- The secondary that feeds a protection relay: 5 A out when the primary gives 800 ampere-turns.
- Wound over a closed ring case: 130.5 mm outside, 79.5 mm bore, 60 mm wide, corners 2.5 mm.
- Relay burden 0.8 Ω, to be fed accurately up to 50 A. Keep the winding's own resistance under 0.25 Ω cold.
- An earth strap, 8 x 0.25 mm, comes out through the case's outer face at mid-width and must pass.
- Room: bore left at least 70 mm, outside at most 138 mm, width at most 70 mm.
- Cast in resin; 6,000 a year.

800 / 5 gives 160 turns. I choose enamelled copper wire 1.8 mm across, 2.5 mm², so it runs at 2 A/mm². A turn is about 0.17 m long, so the winding takes 27.5 m and has about 0.19 Ω cold.

The ring is closed, so the wire goes on with a shuttle winder, spread evenly all the way round. On the outside the turns lie in one layer with room between them. In the bore only about 130 fit side by side, so the rest ride on top. I allow about 4 mm there and on the faces, against about 3 mm outside. The coil ends up 136 mm outside, 72 mm in the bore and 68 mm wide.

At the outer rim the first and last turns stand 1.8 mm apart over a length of 10 mm, and the earth strap comes out between them.

CAD program (CadQuery, mm):

```python
"""Protection winding."""

from math import radians, tan
import cadquery as cq

CORE_OD = 125
CORE_ID = 85
PROTECT_W = 55
CUSHION_T, CASE_T, CASE_DRAFT, WRAP_T = 1, 1.5, 0.5, 1.5
COIL_T = 3
COIL_HEAP = 1
CASED = CUSHION_T + CASE_T
WOUND, WRAPPED = CASED + COIL_T, CASED + COIL_T + WRAP_T
COVER = WRAPPED + COIL_HEAP
CORE_R, CORE_BUILD = (CORE_OD + CORE_ID) / 4, (CORE_OD - CORE_ID) / 2
GAP_ANGLE, GAP_W, GAP_L = 57, 1.8, 10  # between the first turn and the last; the angle is from +X towards +Y


def half_cased(width, layer):
    """Half a core with a layer on it, drafted from the middle plane."""
    depth = width / 2 + layer
    draft = tan(radians(CASE_DRAFT))
    base = CORE_BUILD / 2 + layer + width / 2 * draft
    top = base - depth * draft
    section = (
        cq.Sketch()
        .polygon([
            (CORE_R - base, 0),
            (CORE_R + base, 0),
            (CORE_R + top, depth),
            (CORE_R - top, depth),
            (CORE_R - base, 0),
        ])
        .vertices(">Y")
        .fillet(layer)
    )
    return cq.Workplane("XZ").placeSketch(section).revolve(360, (0, 0, 0), (0, 1, 0))


def over_coil(width, layer):
    """The solid ring that a wound core fills, to so far over the core's rim."""
    section = (
        cq.Sketch()
        .push([(CORE_R - COIL_HEAP / 2, 0)])
        .rect(CORE_BUILD + 2 * layer + COIL_HEAP, width + 2 * (layer + COIL_HEAP))
        .reset()
        .vertices()
        .fillet(layer)
    )
    return cq.Workplane("XZ").placeSketch(section).revolve(360, (0, 0, 0), (0, 1, 0))


width = PROTECT_W

half = half_cased(width, CASED)

# the first turn and the last part at the rim, and let the earth strap out
gap = (
    cq.Workplane("XY")
    .box(2 * COVER, GAP_W, GAP_L)
    .translate((CORE_OD / 2, 0, 0))
    .rotate((0, 0, 0), (0, 0, 1), GAP_ANGLE)
)

coil = over_coil(width, WOUND).cut(half).cut(half.mirror("XY")).cut(gap)

result = coil
```
